A screw feeder's hopper has two equal sides. A blade rises between them through the heap and lifts screws out. Design one side, usable left and right. Heights are from the bench, widths from the blade's middle plane.

- The blade is 7.94 mm thick. The lowest point of its top edge moves between 161 and 241 mm. M3 × 8 screws must not slip in beside it.
- Acetal tongues 8.24 mm wide fill the gap in front of the blade and behind it.
- The end walls, which the side must join, are 168 mm apart.
- Screws are poured in through an opening 160 mm wide, whose frame has its underside at 318 mm.
- The hopper must empty itself to the blade. Dry screws slide with a friction of up to 0.67.
- Full to the brim, the two sides share up to 80 N of screws.
- Four go into each machine: 1,200 a year.

Each side is one sheet with two bends: a wall, a sloping floor and a lip beside the blade.

The floor falls at 40°. Screws slide on it up to a friction of tan 40° = 0.84, well above the 0.67 expected. It ends 4.2 mm from the middle, so the blade has 0.23 mm on each side, far too little for a 3 mm thread, and the 8.24 mm tongues still fit.

The floor meets the lip at 185 mm, but the blade's edge sinks to 161 mm. The lip therefore runs down to 150 mm, and screws that follow the blade into the slot stay between the lips.

The wall stands 80 mm from the middle, as wide as the filling opening, so nothing poured straight in misses the hopper. It ends at 294 mm, 24 mm under the frame.

The shape is the same from either end, so one part turned round makes the other side. The 1.21 mm stainless sheet needs no coating for the screws to rub off. It is passivated after welding.

The part in CadQuery (millimetres):

```python
"""Hopper half."""

import math
import cadquery as cq

SKIN = 1.21


def tan(degrees):
    return math.tan(math.radians(degrees))


HOPPER_Y = (160, 328)
HOPPER_HALF = 80
HOPPER_Z = (150, 185, 294)
HOPPER_SLOPE = 40
HOPPER_SLOT = 4.2


def hopper_shoulder():
    """The height at which the hopper's slope meets its wall."""
    return HOPPER_Z[1] + (HOPPER_HALF - HOPPER_SLOT) * tan(HOPPER_SLOPE)


width = HOPPER_Y[1] - HOPPER_Y[0]
shoulder = hopper_shoulder()
drop = SKIN * tan((90 - HOPPER_SLOPE) / 2)  # from a bend's inner corner to its outer one

half = (
    cq.Workplane("XZ", origin=(0, width / 2, 0))
    .polyline([
        (HOPPER_HALF, HOPPER_Z[2]),
        (HOPPER_HALF, shoulder),
        (HOPPER_SLOT, HOPPER_Z[1]),
        (HOPPER_SLOT, HOPPER_Z[0]),
        (HOPPER_SLOT + SKIN, HOPPER_Z[0]),
        (HOPPER_SLOT + SKIN, HOPPER_Z[1] - drop),
        (HOPPER_HALF + SKIN, shoulder - drop),
        (HOPPER_HALF + SKIN, HOPPER_Z[2]),
    ])
    .close()
    .extrude(width)
)

# Both bends have an inside radius of one skin
for x, z, radius in [
    (HOPPER_HALF, shoulder, SKIN),
    (HOPPER_HALF + SKIN, shoulder - drop, 2 * SKIN),
    (HOPPER_SLOT, HOPPER_Z[1], 2 * SKIN),
    (HOPPER_SLOT + SKIN, HOPPER_Z[1] - drop, SKIN),
]:
    half = half.edges("|Y").edges(cq.selectors.NearestToPointSelector((x, 0, z))).fillet(radius)

result = half
```
